In a servo motor's stator every tooth is wound separately, and an insulator on each end of the tooth keeps the wire off the steel. Datum: the tooth's end face, z outward; x is the distance from the motor axis, y across the tooth.
- Tooth: 4.8 mm wide, from x 19.5 to 31.3, its sides lined 0.25 mm thick. There is a 1.5 mm hole in the steel at x 32.4.
- Coil: 0.9 mm wire between x 19.75 and 31.05. It builds up 2.4 mm thick at the inner end and 5.5 mm at the outer, where it is 16.2 mm wide.
- At the rear end only, two brass terminals are pressed in at x 32.25. Each foot is 3.3 × 0.8 mm, centred at y ±4.65, from z 1 to 4.
- A connection board rests at z 7.5 there.
- The winding may reach 120 °C.
- 720,000 insulators a year.

I make both ends alike, terminal slots included, so a single mould serves all 720,000. The material is flame-retardant PBT with 30 % glass. The mould parts at the flat underside, and the walls have 1° draft.

The saddle is 5.3 mm wide, level with the lined tooth, and 1.6 mm high with 1.2 mm rounded edges for the wire. The inner wall stands 4.5 mm, just above the coil's 1.6 + 2.4. At the outer end a thin cheek 16.3 mm wide covers the coil's full width.

The outer wall is 2.4 mm thick, which leaves at least 0.7 mm of resin on both sides of the terminal slots. The slots are 3.22 × 0.78 mm, a light press on the feet. Between them a post rises to 7.5 mm, carries the board and backs the coil where it is highest.

One 1.4 mm peg places the part on the steel. It cannot stop the part turning, so the winding fixture has to hold it square for the first turns.

The part in CadQuery (millimetres):

```python
"""Insulator. Stands as far proud of the steel as the slot's epoxy lining."""

import cadquery as cq

DRAFT = 1
WIRE_D = 0.9
TOOTH_W = 4.8
TIP_X = 19.5
YOKE_X = 31.3
PEG_X = 32.4
PEG_D = 1.4
PEG_L = 2
SADDLE_H = 1.6
SADDLE_R = 1.2
LINING_T = 0.25
INNER_WALL, OUTER_WALL, CHEEK, BOARD_POST = (1.1, 9, 4.5), (2.4, 14.4, 4), (0.8, 16.3, 4), (2.4, 4.6, 7.5)
TERMINAL_XY = (32.25, 3.6)
TERMINAL_T = 0.8
TERMINAL_SEAT = 3
TERMINAL_FIT = 0.08
PRONG_W = 1.2
TERMINAL_W, FORK_X = 2 * PRONG_W + WIRE_D, (PRONG_W + WIRE_D) / 2
COIL_IN, COIL_OUT, EYE_W = TIP_X + LINING_T, YOKE_X - LINING_T, TOOTH_W + 2 * LINING_T
TERMINAL_PLACES = [(TERMINAL_XY[0], side * (TERMINAL_XY[1] + FORK_X)) for side in (-1, 1)]

insulator = (
    cq.Workplane("XY", origin=((COIL_IN + COIL_OUT) / 2, 0, 0))
    .box(COIL_OUT - COIL_IN + 1, EYE_W, SADDLE_H, centered=(True, True, False))
    .edges("|X and >Z")
    .fillet(SADDLE_R)
)
for face, side, (thick, width, height) in ((COIL_IN, -1, INNER_WALL), *[(COIL_OUT, 1, w) for w in (OUTER_WALL, CHEEK, BOARD_POST)]):
    wall = (
        cq.Workplane("XY")
        .moveTo(face + side * thick / 2, 0)
        .rect(thick, width)
        .extrude(height, taper=DRAFT)
    )
    insulator = insulator.union(wall)

peg = cq.Workplane("XY").moveTo(PEG_X, 0).circle(PEG_D / 2).extrude(-PEG_L)
terminals = (
    cq.Workplane("XY", origin=(0, 0, OUTER_WALL[2] - TERMINAL_SEAT))
    .pushPoints(TERMINAL_PLACES)
    .rect(TERMINAL_T - TERMINAL_FIT / 4, TERMINAL_W - TERMINAL_FIT)
    .extrude(TERMINAL_SEAT)
)

result = insulator.union(peg).cut(terminals)
```
